Under each motor of a quadcopter, this part closes the arm's open end and holds a 6 mm carbon leg upright on the motor axis. With x outward from that axis and heights below the deck's top, the arm ends on a plane at height 16 for x = -14, rising outward at 16.5°; there it is up to 27 mm wide, with its tip at x = 23.3. Inward of this the arm has a cavity open below, 12.6 mm wide at x = -14 and 8.2 mm at x = -21.5, and then a cable channel with its floor at height 18.6, about 4.7 mm wide there and 7.2 mm at height 13. A lug at x = 16.4 to 21.6, 6 mm wide, hangs down to height 19 and has a hole for a 3 mm screw on a line through x = 26, height 10, sloping 30° down inward. Three 3 mm motor leads dip below the arm's end plane as they turn inward, and over the first stretch of the channel they lie no lower than height 13.8. The leg's top is at height 23 and its tip at 96, where landings bring 100 N upward or 50 N sideways. Build rate is 12,000 a year, for use outdoors.

An upward landing presses the holder against the arm, so the fixings mainly have to resist sideways loads and keep the joint shut. A hook at the rear lies on the cable channel's floor, and one slanted screw holds the tip. It holds as a pin, not as a clamp: its line passes below the back face on which the holder bears, so tightening presses the tip down, off the arm, until the shank takes up the 0.1 mm of play in its hole. It is therefore driven with the tip held up, and only until its head seats. The hook's thickened heel carries the load into the cup.

I mould it in PA6-GF30, split down the middle, with slides for the cup and the socket. The screw hole is drilled afterwards.

The cup leaves room for the leads to turn. Below it the socket is 18 mm across and grips 17.3 mm of leg, nearly three diameters, against 50 x 55.7 mm = 2.8 N m. Its bore widens slightly downward for draft and adhesive. Four pockets round the bore leave walls and ribs of about 1.4 to 2 mm in place of a solid block.

An open brace 3.2 mm thick ties the socket to the outer end. The hook under sideways load is the point to test.

The part in CadQuery (millimetres):

```python
"""Leg holder."""

import math
import cadquery as cq

DRAFT = 0.7
SLOPE = math.tan(math.radians(DRAFT))
PLAY = 0.2  # between a moulding and its neighbour
ARM_FILLET = 1.1
POD_X, FLARE_Z = -14, -21.4
POD_TIP = 23.3
FLARE_CORE = [(-21.5, 4.1), (POD_X, 6.3), (POD_X + 1, 6.4)]
POD = [(POD_X, 11.6), (-6, 13.2), (2, 13.5), (11, 12.4), (18, 9.3), (22.4, 5.2)]
SEAM_Z, SEAM_ANGLE = -16, 16.5
LUG_X = 21.6
TIP_SCREW, TIP_ANGLE, TIP_HOLE, TIP_CLEAR = (26.05, -10), 30, 14, 3.2
CUP = [(-18.7, -17.3, 30.6, [(POD_X, 8.8), (-6, 11), (2, 11.6), (13, 10.7), (23, 8.2), (30.1, 5.2)]),
       (-20.3, -20.3, 29.8, [(POD_X, 8), (-6, 9.7), (2, 10.2), (13, 9.3), (23, 7.2), (29.3, 4.8)]),
       (-22, -22, 26.8, [(POD_X, 7), (-6, 8), (2, 8.3), (13, 7.5), (21, 5.9), (26.4, 3.7)])]
CUP_Z, CUP_FLOOR = -21.7, -19.7
BLISTER_AT, BLISTER_R = (2.5, 10.5), 3.7
BEAK_CORE, TONGUE_Z = (24.4, 27.8), -17
HEEL_X = (-8, -2)  # the cup's floor is as thick as the tongue up to the first, and back to its wall at the second
HOOK = [(-15, 1.3), (-18, 0), (-25, 0), (-26.5, 0.4)]
HOOK_SECTION = [(2.2, -18.55), (3.1, -14.2)]
SOCKET_D, SOCKET_Z, SOCKET_WALL = 18, -40.3, 1.6
SOCKET_RIB, SOCKET_RIB_T = [(-8.2, SOCKET_Z), (-9.9, SOCKET_Z), (-9, -25), (-8.2, -25)], 4
LEG_D = 6
LEG_TOP = -23
GLUE_GAP = 0.06
BRACE, BRACE_T = [(8, -21), (24.3, -21), (23.8, -23.8), (8, -39.8)], 3.2
BRACE_WINDOW = [(13.6, -24.4), (20.8, -24.4), (13.6, -31.6)]


def both_sides(half):
    """A half outline with y > 0, closed by its mirror image."""
    return [*half, *[(x, -y) for x, y in reversed(half)]]


def pair(x, y):
    return [(x, y), (x, -y)]


def skin(wires):
    return cq.Workplane(obj=cq.Solid.makeLoft(wires, True))


def prism(points, plane, depth):
    """A polygon drawn on a plane, standing out by depth on both sides."""
    return cq.Workplane(plane).polyline(points).close().extrude(depth, both=True)


def seam_z(x):
    return SEAM_Z + (x - POD_X) * math.tan(math.radians(SEAM_ANGLE))


def pod_outline(half, tip, height):
    """A pod's plan: a straight back, two flanks through the half outline, a blunt tip. height gives z at each x."""
    left, right = ([cq.Vector(x, way * y, height(x)) for x, y in half] for way in (1, -1))
    steps = list(range(len(half)))
    return cq.Wire.assembleEdges([
        cq.Edge.makeLine(right[0], left[0]),
        cq.Edge.makeSpline(left, parameters=steps),
        cq.Edge.makeThreePointArc(left[-1], cq.Vector(tip, 0, height(tip)), right[-1]),
        cq.Edge.makeSpline(right[::-1], parameters=steps),
    ])


def flare_core(inset, low, high):
    """The hollow in the beam's flared end, open below; the leg holder's tongue closes it."""
    def level(z):
        step = inset + (z - FLARE_Z) * SLOPE
        outline = both_sides([(x, y - step) for x, y in FLARE_CORE])
        return cq.Wire.makePolygon([cq.Vector(x + step * (x < POD_X), y, z) for x, y in outline], close=True)

    return skin([level(low), level(high)])


def hook_section(x, step):
    """The hook's outline at x, drawn in by step, with its lower corners rounded."""
    half = [(z + way * step, y - step) for (y, z), way in zip(HOOK_SECTION, (1, -1))]
    face = cq.Face.makeFromWires(cq.Wire.makePolygon([cq.Vector(x, y, z) for z, y in both_sides(half)], close=True))
    corners = [corner for corner in face.Vertices() if corner.Z < TONGUE_Z]
    return face.fillet2D(ARM_FILLET - 0.1 - step / 2, corners).outerWire()


def cup_room():
    """The hollow of the leg holder, in which the leads turn."""
    wall = LUG_X + PLAY
    rows = [(CUP_FLOOR, 0, [(POD_X - 1, 5.6), (-6, 7.4), (2, 7.8), (11, 7.3), (17.5, 6), (wall - 0.5, 3.2)]),
            (-16.5, 0.05, [(POD_X - 1, 7.4), (-6, 9.6), (2, 9.7), (11, 9.1), (17.5, 7.2), (wall - 0.45, 3.4)]),
            (-3, 0.25, [(POD_X - 1, 8.4), (-6, 10.4), (2, 10.5), (11, 10.3), (17.5, 7.8), (wall - 0.25, 3.7)])]
    heel = prism([(POD_X - 2, TONGUE_Z), (HEEL_X[0], TONGUE_Z), (HEEL_X[1], CUP_FLOOR), (HEEL_X[1], CUP_Z), (POD_X - 2, CUP_Z)], "XZ", 20)
    return skin([pod_outline(half, wall + more, lambda x, z=z: z) for z, more, half in rows]).cut(heel)


rim = pod_outline([(POD_X, 10.1), (POD[1][0], 12.9), *POD[2:]], POD_TIP, seam_z)
rows = [pod_outline(half, tip, lambda x, a=back, b=front, tip=tip: a + (b - a) * (x - POD_X) / (tip - POD_X)) for back, front, tip, half in CUP]
holder = skin([rim, *rows]).cut(
    prism([(15, CUP_Z - 5), (15, CUP_Z + 0.4), (0, CUP_Z), (-15, CUP_Z + 0.4), (-15, CUP_Z - 5)], "YZ", 40)
)

socket = (
    cq.Workplane("XY", origin=(0, 0, SOCKET_Z))
    .circle(SOCKET_D / 2)
    .extrude(CUP_FLOOR - SOCKET_Z - 0.3)
    .edges("<Z")
    .fillet(1)
)
blisters = (
    cq.Workplane("XY", origin=(0, 0, seam_z(BLISTER_AT[0]) - 2))
    .pushPoints(pair(*BLISTER_AT))
    .sphere(BLISTER_R)
)
holder = (
    holder.union(socket)
    .union(prism(SOCKET_RIB, "XZ", SOCKET_RIB_T / 2))
    .union(blisters)
    .cut(prism([(POD_X, SEAM_Z), (20, seam_z(20)), (20, 0), (POD_X, 0)], "XZ", 20))
)

# Open brace
window = cq.Sketch().polygon([*BRACE_WINDOW, BRACE_WINDOW[0]]).vertices().fillet(0.6)
holder = (
    holder.union(prism(BRACE, "XZ", BRACE_T / 2))
    .cut(cq.Workplane("XZ").placeSketch(window).extrude(BRACE_T / 2, both=True, taper=-25))
    .cut(cup_room())
)

# Tongue in the arm's flare and its hook, which hold the rear up; a pocket thins the beak
beak = cq.Sketch().rect(BEAK_CORE[1] - BEAK_CORE[0], 6.4).vertices().fillet(1)
holder = (
    holder.union(flare_core(PLAY, FLARE_Z + 0.3, TONGUE_Z))
    .union(skin([hook_section(x, step) for x, step in HOOK]))
    .cut(cq.Workplane("XY", origin=(sum(BEAK_CORE) / 2, 0, CUP_Z - 1)).placeSketch(beak).extrude(7.5, taper=1.5))
)

# Bore for the leg, with four cored pockets round it
bottom = cq.Vector(0, 0, SOCKET_Z)
pockets = (
    cq.Sketch()
    .circle(SOCKET_D / 2 - SOCKET_WALL)
    .circle(LEG_D / 2 + SOCKET_WALL, mode="s")
    .rect(SOCKET_D, SOCKET_WALL, mode="s")
    .rect(SOCKET_WALL, SOCKET_D, mode="s")
)
holder = (
    holder.cut(cq.Solid.makeCone(LEG_D / 2 + GLUE_GAP / 2 + 0.16, LEG_D / 2 + GLUE_GAP / 2, LEG_TOP - SOCKET_Z, bottom))
    .cut(cq.Solid.makeCone(LEG_D / 2 + 0.55, LEG_D / 2, 0.55, bottom))
    .cut(cq.Workplane("XY", origin=(0, 0, SOCKET_Z)).placeSketch(pockets).extrude(LEG_TOP - SOCKET_Z, taper=DRAFT))
)

# Tip screw
tip_screw_plane = cq.Plane(
    origin=(TIP_SCREW[0], 0, TIP_SCREW[1]),
    xDir=(0, 1, 0),
    normal=(math.cos(math.radians(TIP_ANGLE)), 0, math.sin(math.radians(TIP_ANGLE))),
)
holder = (
    holder.cut(cq.Solid.makeCone(3, 3.6, 0.6, tip_screw_plane.origin, tip_screw_plane.zDir))
    .cut(cq.Workplane(tip_screw_plane).circle(TIP_CLEAR / 2).extrude(-TIP_HOLE / 2))
)

result = holder
```
